Each folding stay of a hand truck turns on this part, which an M6 screw clamps between a steel side plate and an 18 mm washer. Measured from the plate's inner face, the stay is a channel 25 mm wide that starts 6 mm away, and it needs 1 mm of free play before the washer; its cross hole can be bored to suit, up to 12 mm. In use the stay pulls or pushes with up to 480 N, centred 18.5 mm from the plate, and it must still swing freely by hand when the truck has stood in the rain. The yearly need is 6,000.

The screw has to be tight while the stay stays loose, so the part takes the clamp and the stay turns on its outside. That fixes the length: 6 + 25 + 1 = 32 mm.

E355 steel tube, 10 mm outside with a 1.5 mm wall, gives a 7 mm bore for the M6 screw. The stay bends it with 480 N x 18.5 mm = 8.9 N m. Its section modulus is 75 mm³, so the bending stress is 119 MPa, without counting the screw inside. The clamp comes on top: tightened to 8 N m, the screw presses with about 8 N m / (0.2 x 6 mm) = 6.7 kN on 40 mm² of tube, which is 167 MPa. Together they make 286 MPa, 22% over the yield of plain S235, so the tube must be E355 with a yield of at least 355 MPa. A slacker screw is no way out, as below 119 MPa x 40 mm² = 4.8 kN the tube's end starts to lift off the plate.

It is sawn to length, tumbled to take off the burrs that would bite into the stay, and zinc plated.

The part in FreeCAD (millimetres):

```python
"""Stay spacer. Screwed fast to the side plate; the stay turns freely on it"""

import FreeCAD as App
import Part
from FreeCAD import Vector

RAIL_Y = 147
STAY_W = 25
STAY_Y = 128.5
STAY_PLAY = 1
STAY_OUT = STAY_Y + STAY_W / 2
BUSH_D, BUSH_WALL, BUSH_L = 10, 1.5, RAIL_Y - STAY_OUT + STAY_W + STAY_PLAY
bore = BUSH_D - 2 * BUSH_WALL

result = Part.makeCylinder(BUSH_D / 2, BUSH_L).cut(Part.makeCylinder(bore / 2, BUSH_L))
Part.show(result)
```
